- Finger lever that turns a dispenser's valve by 90°, pushed with up to 10 N at 19 mm from the axis.
- Datum: the valve stem's axis and the lever's underside (z = 0, in mm). Forward is 0°.
- Stem: 10.08 across, top at z = 14.2, flat 3.5 from the axis on the right-hand side. A groove 9.1 across runs from z = 9 to 12, then slopes out to full size at 12.6.
- The stem sinks up to 1.5 as the valve wears.
- Arm below: top face at z = −0.6, rising ahead of the stem to −0.2 at 10.7 from the axis and to 1.4 at 19.5, with a recess round the stem out to radius 8.4, from 90° to 230°, open down to z = −7.1. It must stop the lever at both ends.
- Behind: a housing 12.5 from the axis up to z = 8.4; a moving sleeve 11.4 away above z = 11.9.
- Pulls off by hand for cleaning, about 25 N.
- Steam at 121 °C. Yearly need: 8,000.

The lever needs a spring catch, a stop and a finger blade in one piece, so it is moulded in PP, hollowed from below to thin the walls. Most come near 1.8 mm, but the hub's rear corners stay about 4.5 mm thick and are likely to show sink marks.

A peg under the hub spans 50° of the 140° recess, which leaves the 90° swing. At full push it takes 10 × 19/6.85 = 28 N. It is 3.6 mm long, so it stays in the recess.

A D-shaped socket takes the torque. At its back a finger 4.4 mm wide, freed by 1 mm slits, carries a catch that reaches about 0.5 mm into the stem's groove. The slope above lets it ride out; the pull-off force is still to be tested.

The catch's top lies 0.9 mm below the slope. With the 0.6 mm gap under the lever, the stem can sink the full 1.5 mm while the lever points forward. Turned sideways, the hub's left edge stands over the arm's rise. A flat underside would have only 0.2 mm below it there, so the stem could sink just 0.9 + 0.2 = 1.1 mm, 0.4 mm too little. The underside is therefore cut back by 0.5 mm wherever it lies more than 4 mm to the left of the axis. That leaves 0.2 + 0.5 = 0.7 mm at the edge, more than the 0.6 mm under the rest, so the stem can sink 0.9 + 0.6 = 1.5 mm this way too.

The blade reaches 24 mm from the axis, and its underside climbs to 10.5 mm at the tip, so a finger gets under it to pull.

The model, in CadQuery:

```python
"""Lever."""

import math

import cadquery as cq

DRAFT = 0.6  # degrees
SLOPE = math.tan(math.radians(DRAFT))
WALL = 1.8  # of the mouldings
STEM_D = 10
PLUG_FLAT = 3.5
LEVER_H = 16
LEVER_TIP_H = 5.5
LEVER_HEEL_X = 5
LEVER_PLINTH = 1.5
LEVER_RELIEF_Y, LEVER_RELIEF_H = 4, 0.5  # lets the lever sink over the arm's rise when it points sideways
LEVER_FOOT = [(-8.5, 10.5, 6), (1, 10.5, 6), (6, 4.8, 3), (24, 3.4, 2.5)]
LEVER_BASE = [(-8.7, 10.7, 6.2), (1.1, 10.7, 6.2), (6.1, 5, 3), (9, 4.8, 0.5)]
LEVER_CROWN = [(-6.5, 8, 4.5), (0.5, 8, 4.5), (5, 4.2, 3), (23.4, 2.9, 2.1)]
LEVER_SLOT, LEVER_POCKET, LEVER_POCKETS = (7, 22, 3.4), (5, 1.8), [(-6.3, 12), (7.3, 8)]  # from, to, width; length, width; place, depth
PEG_R = 8
PEG_H = 3.6
PEG_ARC = (180, 230)
STEM_GROOVE_D = 9.1
STEM_HEAD = 1.6
STEM_RAMP = 0.6
CATCH_W, CATCH_L, CATCH_ROOT, CATCH_SLIT = 4.4, 1.8, 2, 1
CATCH_H = LEVER_H - WALL - STEM_HEAD - STEM_RAMP - 0.9  # with the gap under the lever, this slack lets the plug sink


def sector(inner, r, start, end):
    def at(radius, angle):
        return radius * math.cos(math.radians(angle)), radius * math.sin(math.radians(angle))

    middle = (start + end) / 2
    return (
        cq.Workplane("XY")
        .moveTo(*at(inner, start))
        .lineTo(*at(r, start))
        .threePointArc(at(r, middle), at(r, end))
        .lineTo(*at(inner, end))
        .threePointArc(at(inner, middle), at(inner, start))
        .close()
    )


def flatted(d, flat):
    """A round with its flat toward -y."""
    half = math.sqrt((d / 2) ** 2 - flat**2)
    return cq.Workplane("XY").moveTo(-half, -flat).threePointArc((0, d / 2), (half, -flat)).close()


def lever_plan(corners):
    points = [(x, -y, r) for x, y, r in corners] + corners[::-1]
    plan = cq.Sketch().polygon([p[:2] for p in points + points[:1]])
    for x, y, r in points:
        plan = plan.vertices(cq.selectors.NearestToPointSelector((x, y, 0))).fillet(r).reset()
    return plan


def lever_slits(reach):
    """The cut, from the back, that frees the catch's finger on three sides."""
    inner = CATCH_W / 2
    outer = inner + CATCH_SLIT
    return (
        cq.Workplane("YZ", origin=(-PLUG_FLAT, 0, 0))
        .polyline([
            (-outer, CATCH_ROOT), (-outer, LEVER_H - WALL), (outer, LEVER_H - WALL), (outer, CATCH_ROOT),
            (inner, CATCH_ROOT), (inner, CATCH_H), (-inner, CATCH_H), (-inner, CATCH_ROOT),
        ])
        .close()
        .extrude(-reach)
    )


tip, roof = LEVER_FOOT[-1][0], LEVER_H - WALL
lever = (
    cq.Workplane("XY")
    .placeSketch(lever_plan(LEVER_FOOT), lever_plan(LEVER_CROWN).moved(cq.Location(cq.Vector(0, 0, LEVER_H))))
    .loft()
    .edges(">Z")
    .fillet(0.6)
)
lever = lever.union(cq.Workplane("XY").placeSketch(lever_plan(LEVER_BASE)).extrude(LEVER_PLINTH))
lever = lever.cut(
    cq.Workplane("XZ")
    .polyline([(LEVER_HEEL_X, 0), (tip, 0), (tip, LEVER_H - LEVER_TIP_H)])
    .close()
    .extrude(tip, both=True)
)
# Relief under the hub's left side
lever = lever.cut(
    cq.Workplane("XY").center(0, LEVER_RELIEF_Y + tip / 2).rect(2 * tip, tip).extrude(LEVER_RELIEF_H)
)
lever = lever.union(sector(STEM_D / 2 + 0.7, PEG_R, *PEG_ARC).extrude(-PEG_H, taper=DRAFT))

# Socket for the stem, with a catch on a spring finger at the back: a pull of about 25 N takes the lever off
lever = lever.cut(flatted(STEM_D + 2 * roof * SLOPE, PLUG_FLAT + roof * SLOPE).extrude(roof, taper=DRAFT))
wall, catch = -STEM_D / 2 - 0.1, -STEM_GROOVE_D / 2
lever = lever.union(
    cq.Workplane("XZ")
    .polyline([(wall, CATCH_H), (wall, CATCH_H - CATCH_L), (catch, CATCH_H - 0.4), (catch, CATCH_H)])
    .close()
    .extrude(CATCH_W / 2, both=True)
)
lever = lever.cut(lever_slits(STEM_D))

start, end, width = LEVER_SLOT
lever = lever.cut(
    cq.Workplane("XY").center((start + end) / 2, 0).slot2D(end - start, width).extrude(roof, taper=1)
)
for y, depth in LEVER_POCKETS:
    lever = lever.cut(cq.Workplane("XY").center(-1, y).slot2D(*LEVER_POCKET).extrude(depth, taper=1))

result = lever
```
